We need the worm for the two shortest digits of a powered hand, 300 a year. It turns a digit about its knuckle, and a load on the digit must never turn it back.

Datum: middle of the thread, z along the axis toward the motor, in mm.

- Gear: bronze, 25 teeth, normal module 0.7, 20° flanks, pitch radius 8.78, throated for a right-hand worm. Its axis lies 12.85 away. One turn of the worm moves it one tooth.
- Bearings: two bronze bushes, bore 4, with thrust faces at z ±2.82. The upper ends at z 4.9; the lower bore is free to z -5.8.
- Motor: gearhead face at z 5.0; shaft diameter 2, with a flat 0.8 from its axis, ending at z -2.0. It may carry no thrust or side load.
- Housing bore: 10.

Loads at stall: 112 N of thrust and 0.13 Nm. Packed with grease.

One tooth a turn means a single start. The centre distance leaves a pitch diameter of 8.1 mm, so the lead angle is asin(0.7 / 8.1) = 5°, low enough for greased steel on bronze to hold.

The thread is 9.5 mm across and 5.2 mm long, a little over two turns, and clears the housing bore by 0.25 mm all round. Collars of 6.2 mm end at z ±2.8 and bear on the bushes, with 0.04 mm of end play in all. Journals of 3.97 mm on both sides take the side load.

The motor shaft enters a D-hole 5.5 mm long with 0.04 mm of play, so it turns the worm without carrying it. Below that a 2.2 mm hole runs right through, which lets the broach pass.

The blank is turned in 16MnCr5, its thread is milled nearly to size and its D-hole broached, and it is then case-hardened and ground: a hard thread for the bronze gear, over a tough core. The groove is 1.6 mm deep, so ground from the solid it would cut through the case.

The part in FreeCAD (millimetres):

```python
"""Short worm."""

import math
import FreeCAD as App
import Part
from FreeCAD import Vector

MODULE = 0.7
PRESSURE_ANGLE = 20
WORM_PITCH_D = 8.1
LEAD_ANGLE = math.degrees(math.asin(MODULE / WORM_PITCH_D))
WORM_LEAD = math.pi * MODULE / math.cos(math.radians(LEAD_ANGLE))
WORM_D, WORM_ROOT_D, WORM_HALF, COLLAR_D, COLLAR_HALF = WORM_PITCH_D + 2 * MODULE, WORM_PITCH_D - 2.5 * MODULE, 2.6, 6.2, 2.8
WORM_GROOVE = WORM_LEAD / 2 - 2.5 * MODULE * math.tan(math.radians(PRESSURE_ANGLE))
JOURNAL_D = 3.97
JOURNAL_END = -5.4
MOTOR_LENGTH = 35.9
SHAFT_D = 2
SHAFT_FLAT = 0.8
HUB_GAP, HUB_MOUTH, COUPLING_LENGTH, COUPLING_PLAY, COUPLING_RELIEF = 0.2, 3, 5.5, 0.04, 2.2
SHORT = 42.8
MOTOR_END = -1.9


def profile(*corners):
    """A closed outline through corners (radius, z)."""
    points = [Vector(r, 0, z) for r, z in corners]
    return Part.makePolygon(points + points[:1])


def turned(*corners):
    """Revolves an outline of (radius, z) about z."""
    return Part.Face(profile(*corners)).revolve(Vector(0, 0, 0), Z, 360)


Z = Vector(0, 0, 1)


def motor_face(length):
    return length + MOTOR_END - MOTOR_LENGTH


def worm(length):
    """Single start, right hand; the groove's middle passes +x at z = 0. The gearmotor's shaft only turns it, by a D-hole."""
    top, outer, root, journal = motor_face(length) - HUB_GAP, WORM_D / 2, WORM_ROOT_D / 2, JOURNAL_D / 2
    spread = (outer + 0.3 - root) * math.tan(math.radians(PRESSURE_ANGLE))
    half = [(journal, COLLAR_HALF), (COLLAR_D / 2, COLLAR_HALF), (COLLAR_D / 2, WORM_HALF), (outer - 0.6, WORM_HALF), (outer, WORM_HALF - 0.6)]

    groove = profile((root, -WORM_GROOVE / 2), (outer + 0.3, -WORM_GROOVE / 2 - spread), (outer + 0.3, WORM_GROOVE / 2 + spread), (root, WORM_GROOVE / 2))
    helix = Part.Wire(Part.makeLongHelix(WORM_LEAD, 4 * WORM_LEAD, root, 0).Edges)
    thread = helix.makePipeShell([groove], True, True)

    piece = turned((0, JOURNAL_END), (journal - 0.3, JOURNAL_END), (journal, JOURNAL_END + 0.3), *[(r, -z) for r, z in half], *half[::-1], (journal, top - 0.2), (journal - 0.2, top), (0, top))
    piece = piece.cut(thread.translated(Vector(0, 0, -2 * WORM_LEAD)))

    bottom = top - COUPLING_LENGTH
    bore = Part.makeCylinder(SHAFT_D / 2 + COUPLING_PLAY, COUPLING_LENGTH, Vector(0, 0, bottom))
    flat = Part.makeBox(2, 4, COUPLING_LENGTH + 2, Vector(SHAFT_FLAT + COUPLING_PLAY, -2, bottom - 1))
    piece = piece.cut(bore.cut(flat))
    piece = piece.cut(Part.makeCone(HUB_MOUTH / 2, SHAFT_FLAT, HUB_MOUTH / 2 - SHAFT_FLAT, Vector(0, 0, top), -Z))
    return piece.cut(Part.makeCylinder(COUPLING_RELIEF / 2, bottom - JOURNAL_END, Vector(0, 0, JOURNAL_END)))


result = worm(SHORT)
Part.show(result)
```
